The wheel wanted here turns a toy's drive from a horizontal axle to an upright one, and lets go when the legs are held. Its pinion has 14 teeth of module 0.5 and 20°, with its axis 3.5 mm above the datum plane; the wheel needs 36 teeth at 9 mm pitch radius. Below, at 3.1 mm under the datum, a sprung clutch disc presses six radial ridges against it, 0.5 mm high with 30° flanks and 0.4 mm flat tops, from 3.5 to 5.6 mm radius. The wheel turns freely on a 3 mm hexagon shaft, between two 6 mm retaining clips whose faces lie 0.65 and 3.15 mm below the datum. A gear beside the pinion begins 11.3 mm from the shaft's axis. It passes 0.06 N m at 84 rpm and slips at 0.1 N m, in grease; 200,000 a year.

Gear and clutch face belong in one moulding, because the torque then passes straight from the teeth to the clutch. Acetal suits both the sliding ridges and the teeth.

- The 36 teeth stand on top of a disc 20.6 mm across, clear of the gear at 11.3 mm. They run from 8.8 to 10.2 mm radius.
- Each tooth is 1.1 mm thick at its root and 1.05 mm high. At slip, 0.1 N m at 9.5 mm is 10.5 N, which gives 39 MPa with all of it on one tip.
- The disc is 2.45 mm thick for the 2.5 mm between the clips, so it turns freely but keeps its mesh.
- Six notches underneath match the ridges, 0.05 mm deeper. They start at 3.2 mm radius, which leaves the lower clip a plain land.
- The bore is 3.6 mm and round, to run over the hexagon's 3.46 mm corners.

Teeth and notches face opposite ways, so a plain two-part injection mould forms them. The gate is on the back, outside the clutch.

The model, in CadQuery:

```python
"""Crown wheel."""

import math
import cadquery as cq

GAP = 0.2                   # running clearance of mouldings
CLIP_D = 6
LEAD_IN = 0.3
MODULE = 0.5
BIG = 36
CROWN_Z = 81.6              # pitch plane of the crown wheel
BEARING_RIB = (68, 69.3)
HUB_Z = BEARING_RIB[1] + GAP / 2
HUB_FLANGE = 1.2
CLUTCH_SPRING = (0.9, 9, 5.9, 10.4)
SPRING_SEAT, CLUTCH_T, CLUTCH_R = 0.5, 2.5, 6
CLUTCH_Z = HUB_Z + HUB_FLANGE + CLUTCH_SPRING[2] - SPRING_SEAT
DOG = 0.5
DOG_TOP = 0.4
DOG_RAMP = 30
CROWN_ROOT, CROWN_FACE = CROWN_Z - 1.3 * MODULE, 1.4


def tan(angle):
    return math.tan(math.radians(angle))


def around(shape, count):
    """Copies of the shape, evenly spaced about the Z axis."""
    return cq.Workplane("XY").polarArray(0, 0, 360, count).eachpoint(lambda loc: shape.moved(loc))


def dogs(z, way, count, ramp, inner, outer, play=0.0):
    """The radial ridges of a slip clutch on the plane z or, with play, their notches."""
    high, top = DOG + play, DOG_TOP / 2
    foot = top + (high + 0.1) / tan(ramp)
    ridge = (
        cq.Workplane("YZ")
        .workplane(offset=inner)
        .polyline([(-foot, z - way * 0.1), (foot, z - way * 0.1), (top, z + way * high), (-top, z + way * high)])
        .close()
        .extrude(outer - inner)
    )
    return around(ridge.val(), count)


pitch, foot = MODULE * BIG / 2, CLUTCH_Z + CLUTCH_T - CROWN_Z
root, flank = CROWN_ROOT - CROWN_Z, tan(22)

# disc with its bore and lead-in
wheel = (
    cq.Workplane("XY")
    .workplane(offset=foot)
    .circle(pitch + CROWN_FACE - 0.1)
    .circle(3.6 / 2)
    .extrude(root - foot)
    .faces("<Z")
    .edges(cq.selectors.RadiusNthSelector(0))
    .chamfer(LEAD_IN)
)

tooth = (
    cq.Workplane("YZ")
    .workplane(offset=pitch - 0.2)
    .polyline([(-0.29 + root * flank, root), (0.29 - root * flank, root), (0.29 - 0.4 * flank, 0.4), (-0.29 + 0.4 * flank, 0.4)])
    .close()
    .extrude(CROWN_FACE)
)

result = (
    wheel
    .union(around(tooth.val(), BIG))
    .cut(dogs(foot, 1, 6, DOG_RAMP, CLIP_D / 2 + GAP, CLUTCH_R, GAP / 4))
)
```
